- The strip closes the underside of a robot vacuum's front bumper, guides the bumper, works its two switches and ends its travel.
- Datum: the floor between the drive wheels; y forward, z up. Positions are for the bumper at rest.
- Bumper: wall of 160 mm outside radius about (0, 2), lower edge at z 20. Five screw bosses for 2.2 mm screws stand on a 154.6 mm radius at 38, 64, 90, 116 and 142°.
- Chassis: round front wall, radius 147 about the datum, open below the guide slots at x ±24 to ±57. Guide slots 5.4 wide in a plate from z 20.3 to 22.5, at x ±50. A guide in them stands at y 142 and can go 4.5 back; the slots flare inward to the rear.
- Switches: z 22.5 to 28.3, with their levers behind the guides.
- Travel: 3.5 mm straight back, or a swing about one guide.
- Hits: 2.5 kg at 0.29 m/s.
- Thresholds 15 mm high pass underneath.
- 60,000 a year.

A hit carries ½ × 2.5 × 0.29² = 0.11 J, and thin guides shouldn't take it. So the strip's inner edge has the same curve as the chassis's wall, set 3.5 mm ahead of it. After 3.5 mm the two meet within the middle 150 mm, wherever the wall is closed. The guides still have 1 mm left in their slots.

The guides are two 5 mm pegs at x ±50, y 142. They rise to z 28.3, the full height of the switches, so the same pegs work the levers. A 2 mm core from below thins each peg's root against sink marks.

The strip is an ABS moulding 2.2 mm thick, from z 17.8 to 20, which leaves 2.8 mm above a threshold. Its outer lower edge is bevelled. Five screws hold it through 1.6 mm of plastic. Their heads sit in 4.8 mm recesses and stand out by 1.2 mm, still 1.6 mm above a threshold. Pegs, holes and recesses all lie along z, so the mould needs no slides.

The model, in FreeCAD:

```python
"""Bumper strip."""

import math
import FreeCAD as App
import Part
from FreeCAD import Vector


def sin(angle):
    return math.sin(math.radians(angle))


def cos(angle):
    return math.cos(math.radians(angle))


def tan(angle):
    return math.tan(math.radians(angle))


def polar(radius, angle, about=(0, 0)):
    return about[0] + radius * cos(angle), about[1] + radius * sin(angle)


def with_twin(shape):
    """The shape and its twin on the left side."""
    return [shape, shape.mirror(Vector(0, 0, 0), Vector(1, 0, 0))]


WALL, THIN, DRAFT = 2.2, 1.6, 0.6
SMALL_BOSS_D = 4.8
SMALL_CLEAR = 2.5
R = 160
SKIRT = 20
BUMPER_Y = 2
FLOOR_TOP = 12
NOSE_R = 147
LEDGE_TOP = 22.5
BUMPER_TRAVEL = 3.5
PEG_X = 50
PEG_Y = 142
PEG_D = 5
STRIP_R, STRIP_END, STRIP_STOP = 149.8, 84, 75
STRIP_SCREWS = [polar(154.6, angle, (0, BUMPER_Y)) for angle in (38, 64, 90, 116, 142)]
SWITCH_T = 5.8

under = SKIRT - WALL
profile = [(NOSE_R, under), (R - 2.2, under), (R - 0.4, SKIRT - 0.6), (R - 0.4, SKIRT), (NOSE_R, SKIRT)]
points = [Vector(r, BUMPER_Y, z) for r, z in profile]
face = Part.Face(Part.makePolygon(points + points[:1]))
strip = face.revolve(Vector(0, BUMPER_Y, 0), Vector(0, 0, 1), 360)
strip = strip.common(Part.makeBox(340, 170 - STRIP_END, WALL + 2, Vector(-170, STRIP_END, under - 1)))

stop_r = NOSE_R - (under - FLOOR_TOP) * tan(DRAFT)
stop = Part.makeCylinder(stop_r, WALL + 2, Vector(0, BUMPER_TRAVEL, under - 1))  # a hit ends with this edge on the chassis's front wall
ends = Part.makeCylinder(STRIP_R, WALL + 2, Vector(0, BUMPER_Y, under - 1))
ends = ends.cut(Part.makeBox(2 * STRIP_STOP, 340, WALL + 4, Vector(-STRIP_STOP, -170, under - 2)))
strip = strip.cut(stop).cut(ends)

# guide pegs, which also work the switches
peg_h = LEDGE_TOP + SWITCH_T - SKIRT
boss = Part.makeCylinder(PEG_D, WALL, Vector(PEG_X, PEG_Y, under))
peg = Part.makeCone(PEG_D / 2, PEG_D / 2 - peg_h * tan(DRAFT), peg_h, Vector(PEG_X, PEG_Y, SKIRT))
strip = strip.fuse(with_twin(boss.fuse(peg))).removeSplitter()

# Holes with the draft of their core pins.
core = Part.makeCone(1, 1 - 6 * tan(DRAFT), 6, Vector(PEG_X, PEG_Y, under))
for tool in with_twin(core):
    strip = strip.cut(tool)

for x, y in STRIP_SCREWS:
    strip = strip.cut(Part.makeCylinder(SMALL_CLEAR / 2, WALL + 2, Vector(x, y, under - 1)))
    strip = strip.cut(Part.makeCylinder(SMALL_BOSS_D / 2, WALL - THIN + 1, Vector(x, y, under - 1)))

result = strip.removeSplitter()
Part.show(result)
```
